In a drone's gimbal, the pitch motor tilts a small camera on a shelf. This part joins the motor's turning face to the shelf. Positions are from the motor's axis.

- Motor face: vertical, with four M2.5 threads, equally spaced on a 13 mm circle at 45° to the vertical.
- Shelf: horizontal, its top 16.3 mm below the axis. Two M2.5 screws come up through it, 2.4 mm from the motor's face and 12 mm apart fore and aft, with their midpoint 2.8 mm behind the axis. They reach 3.7 mm above the shelf's top.
- The camera's side is 7 mm from the motor's face. The part and any screw heads must fit between.
- Load: 0.1 kg, centred 36.5 mm from the motor's face; 0.2 N m in a hard landing.
- The camera's height must be adjustable by 1.5 mm up and down, for balance.
- Ten a year.

The gap of 7 mm decides the form: a single flat plate, screwed to the motor through its face and to the shelf through its lower edge. At 4.76 mm it is thick enough for M2.5 threads in that edge, and still leaves 2.2 mm for button heads 1.4 mm high.

6061-T6 holds these short threads, and the plate is milled in one setting before the edge is tapped in a jig. The threads are 4.8 mm deep, for screws that reach 3.7 mm.

The four motor holes are vertical slots, 2.7 mm wide with 3 mm between end centres. They give the 1.5 mm of trim each way. The body is 21 mm wide with rounded corners. Its foot keeps that width but sits 2.8 mm further back, centred on the shelf's screws, so each has the same metal around it. The drillings stop about 2 mm short of the slots.

The part in CadQuery (millimetres):

```python
"""Camera bracket. The origin is on the motor's axis, in the plate's camera side; x runs back, y up and z toward the motor."""

import cadquery as cq

M25 = 2.5
M25_CLEAR = 2.7
TAP_DRILL = {M25: 2.05}
THICK = 4.76
BELL_HOLES = 13
PITCH_TRIM = 1.5
EDGE_THREAD, EDGE_DRILL = 4.8, 6
CAMERA = (59, 21, 41)
CAMERA_Y = 2.8
CAMERA_Z = 4.2
SHELF_DROP = CAMERA[2] / 2 - CAMERA_Z
SHELF_W = CAMERA[1]
SHELF_SCREWS = 12


def rounded_plate(points):
    """A plate on a polygon of (x, y, corner radius)."""
    plate = cq.Workplane("XY").polyline([p[:2] for p in points]).close().extrude(THICK)
    for x, y, radius in points:
        if radius:
            plate = plate.edges(cq.selectors.NearestToPointSelector((x, y, THICK / 2))).fillet(radius)
    return plate


def blind_thread(size, thread, drill):
    """A tapped blind hole from y = 0 upward."""
    core = TAP_DRILL[size] / 2
    return (
        cq.Workplane("XY")
        .polyline([(0, 0), (size / 2, 0), (size / 2, thread), (core, thread), (core, drill), (0, drill + 0.6 * core)])
        .close()
        .revolve(360, (0, 0), (0, 1))
    )


BRACKET_EDGE = [(CAMERA_Y + s * SHELF_SCREWS / 2, -SHELF_DROP) for s in (1, -1)]

r = SHELF_W / 2
bracket = rounded_plate([(-r, r, r - 1), (-r, -r, r), (CAMERA_Y - r, -SHELF_DROP, 0), (CAMERA_Y + r, -SHELF_DROP, 0), (r, r, r - 1)])

slots = (
    cq.Workplane("XY")
    .polarArray(BELL_HOLES / 2, 45, 360, 4, rotate=False)
    .slot2D(2 * PITCH_TRIM + M25_CLEAR, M25_CLEAR, 90)
    .extrude(THICK)
)
bracket = bracket.cut(slots)

for x, y in BRACKET_EDGE:
    bracket = bracket.cut(blind_thread(M25, EDGE_THREAD, EDGE_DRILL).translate((x, y, THICK / 2)))

result = bracket
```
